- Ties two side plates of a leg frame together below the knee, and gives a plastic knee guard something to be screwed to.
- Datum: centre of the inner plate's rounded front end (37 mm radius), midway between the plates.
- Plates: inner faces 44 mm apart. Each has a 3.2 mm hole 31 mm from the datum, 12° forward of straight up.
- Guard: its inner face there is an arc of 41 mm radius about the datum. It has four 3.2 mm holes, 7 mm to either side of the middle and 7° to either side of the plates' holes. The guard is 9 mm thick at these.
- Below, a rope wheel's hood comes up to 15 mm above the datum.
- Load: a hand's push on the guard, about 100 N.
- Dry, indoors; four a year.

The bar has to fill the space between the plates and follow the guard's curve. It is a 30° piece of a ring, 44 mm long, with its outer face at 41 mm radius so that the guard lies flat on it. At 15 mm thick its inner face is at 26 mm radius, and its lowest edge stays 8 mm above the wheel's hood.

The 100 N push spreads over several screws, so plastic is enough. PA12 takes thread-forming screws directly, without inserts. All the holes are 2.3 mm pilots for 2.9 mm screws and enter the bar by 9 mm: one in each end for the plates, and four radial ones for the guard. The radial holes stand 7 mm from the middle, while the end holes stop 13 mm from it, so they do not meet.

Printing makes the arc and all six holes in one step, with no set-ups.

CAD program (CadQuery, mm):

```python
"""Horn bar. Ties the shank's plates together; the knee guard's upper end is screwed down on it.
Origin on the knee's axis, midway between the plates; the brief's datum is at HORN. X points backward, Y up along the shank's tube, Z across."""

import math
import cadquery as cq

TUBE_W = 44
SIDE = TUBE_W / 2
HORN = (-150, -12)
HORN_R = 50
GUARD_T = 9
HORN_BAR_AT, HORN_BAR_HALF, HORN_BAR_T, HORN_BAR_SCREWS = 102, 15, 15, ((-7, -7), (-7, 7), (7, -7), (7, 7))  # across, and degrees along


def polar(r, angle):
    return r * math.cos(math.radians(angle)), r * math.sin(math.radians(angle))


def on_horn(r, angle):
    x, y = polar(r, angle)
    return HORN[0] + x, HORN[1] + y


def hole(place, d, depth):
    """The cutter for a hole down from a plane that faces out of the part."""
    return cq.Workplane(place).circle(d / 2).extrude(-depth)


def facing(at, way):
    return cq.Plane(origin=at, normal=way)


def sector(inner, outer, start, sweep):
    ring = lambda r: [polar(r, start + sweep * f) for f in (0, 0.5, 1)]
    a, b = ring(inner), ring(outer)
    return (
        cq.Workplane("XY", origin=(*HORN, 0))
        .moveTo(*a[0])
        .lineTo(*b[0])
        .threePointArc(b[1], b[2])
        .lineTo(*a[2])
        .threePointArc(a[1], a[0])
        .close()
    )


HORN_BAR_END = on_horn(HORN_R - GUARD_T - HORN_BAR_T + 5, HORN_BAR_AT)
HORN_BAR_PLACES = [
    facing((*on_horn(HORN_R, HORN_BAR_AT + along), across), (*polar(1, HORN_BAR_AT + along), 0))
    for across, along in HORN_BAR_SCREWS
]

top = HORN_R - GUARD_T
bar = sector(top - HORN_BAR_T, top, HORN_BAR_AT - HORN_BAR_HALF, 2 * HORN_BAR_HALF).extrude(SIDE, both=True)
for s in (-1, 1):
    bar = bar.cut(hole(facing((*HORN_BAR_END, s * SIDE), (0, 0, s)), 2.3, 9))
for place in HORN_BAR_PLACES:
    bar = bar.cut(hole(place, 2.3, GUARD_T + 9))

result = bar
```
